- Keeps a breaker's charged closing springs from turning the camshaft until a half-shaft lets go.
- Camshaft: 20 mm with a 6 mm key, which points straight down at 0° of turn. Along it, from the cam's mid-plane, this part fills the stack from 8 to 30 mm.
- Half-shaft: 16 mm across, 71 mm from the camshaft's axis and 130° round it (counted from level rearward, the way the camshaft turns: rear, up, front), cut to half from 21 to 31 mm along the stack. While it blocks, its edge reaches in to 68.7 mm from the camshaft's axis; released, its flat stands at 71 mm.
- A roller pin swings in and out of that radius and ends at 19.8 mm along the stack.
- The camshaft must stop at 188° of turn, 8° past dead centre. There the springs pull 2 kN on a 3 mm lever: 6 N m.
- They arrive with a blow of about 0.4 J.
- 10,000 releases under load, and 1,200 pieces a year.

6 N m at 70 mm is only about 86 N on the half-shaft at rest. The blow is harder. Nearly all of its 0.4 J sits in the heavy spring crank, and the 90 mm of 20 mm shaft between crank and finger takes it up as a spring of about 14 kN m/rad: √(2 × 0.4 × 14,000) = 106 N m, or 1.5 kN at the rim. Some 30 mm in from its edge the finger is 20 mm wide and 8 mm thick, and bends there at about 85 MPa. So strength isn't the issue; a lasting edge is. The finger meets the half-shaft with its outermost edge and slides off it at every closing. A soft edge would round off there, and the overlap is only 70.5 − 68.7 = 1.8 mm. So it is 16MnCr5 with a 0.6 mm hard case.

The rim's radius of 70.5 mm passes 0.5 mm under the released flat.

A hub 36 mm across and 14 mm long makes it more than a flat plate. It fills the stack next to the cam and carries the 8 mm thick finger out to 22 mm, clear of the roller pin's end by 2.2 mm and centred in the half-shaft's cut.

Hub and finger are milled as one piece from a laser-cut blank. The finger tapers toward a rim 12° wide, and its inside corners have the cutter's 7 mm radius. A 1 mm radius joins hub and finger, where a sharp corner could crack in hardening. The bore is ground after hardening.

The model, in CadQuery:

```python
"""Stop finger."""

import math
import cadquery as cq

JOURNAL_D = 20
CAM_T = 16
CHARGED = 188
LATCH_R = 71
LATCH_ANGLE = 130
LATCH_D = 16
ROOT_R = 1
CATCH_X = 22
CATCH_T = 8
CATCH_HUB_D = 36
CATCH_R, CUTTER_R = LATCH_R - 0.5, 7
KEY_W = 6
KEYWAY_TO = 12.8
KEYWAY_R = 0.5


def polar(radius, angle, centre=(0, 0)):
    return (centre[0] + radius * math.cos(math.radians(angle)), centre[1] + radius * math.sin(math.radians(angle)))


CATCH_ANGLE = LATCH_ANGLE - math.degrees(math.asin(LATCH_D / 2 / LATCH_R))  # where the finger meets the half-shaft


def keyed_bore(length):
    """Bore of 20 with a DIN 6885 keyway of 6, downward."""
    keyway = (
        cq.Workplane("YZ")
        .center(0, -KEYWAY_TO / 2)
        .rect(KEY_W, KEYWAY_TO)
        .extrude(length)
        .edges("|X")
        .fillet(KEYWAY_R)
    )
    return cq.Workplane("YZ").circle(JOURNAL_D / 2).extrude(length).union(keyway)


def catch_wing(lead, trail, root):
    """A wing whose leading face meets a half-shaft, and whose rim passes under that shaft's flat."""
    return (
        cq.Workplane("YZ")
        .workplane(offset=CATCH_X)
        .moveTo(*polar(CATCH_R, trail))
        .threePointArc(polar(CATCH_R, (lead + trail) / 2), polar(CATCH_R, lead))
        .lineTo(*polar(CATCH_R - 12, lead))
        .lineTo(*root[0])
        .lineTo(*root[1])
        .close()
        .extrude(CATCH_T)
    )


lead = CATCH_ANGLE - CHARGED

# the wing on its disc, with the inside corners that the cutter leaves
wing = (
    cq.Workplane("YZ")
    .workplane(offset=CATCH_X)
    .circle((CATCH_HUB_D + 2 * ROOT_R + 1) / 2)
    .extrude(CATCH_T)
    .union(catch_wing(lead, lead - 12, [polar(16, lead + 60), polar(16, lead - 80)]))
    .edges("|X")
    .edges(cq.selectors.BoxSelector((0, -50, -60), (50, 50, -1)))
    .fillet(CUTTER_R)
)

hub = cq.Workplane("YZ").workplane(offset=CAM_T / 2).circle(CATCH_HUB_D / 2).extrude(CATCH_X - CAM_T / 2)

finger = (
    wing.union(hub)
    .edges(cq.selectors.NearestToPointSelector((CATCH_X, 0, 0)))
    .fillet(ROOT_R)
    .cut(keyed_bore(CATCH_X + CATCH_T))
)

result = finger
```
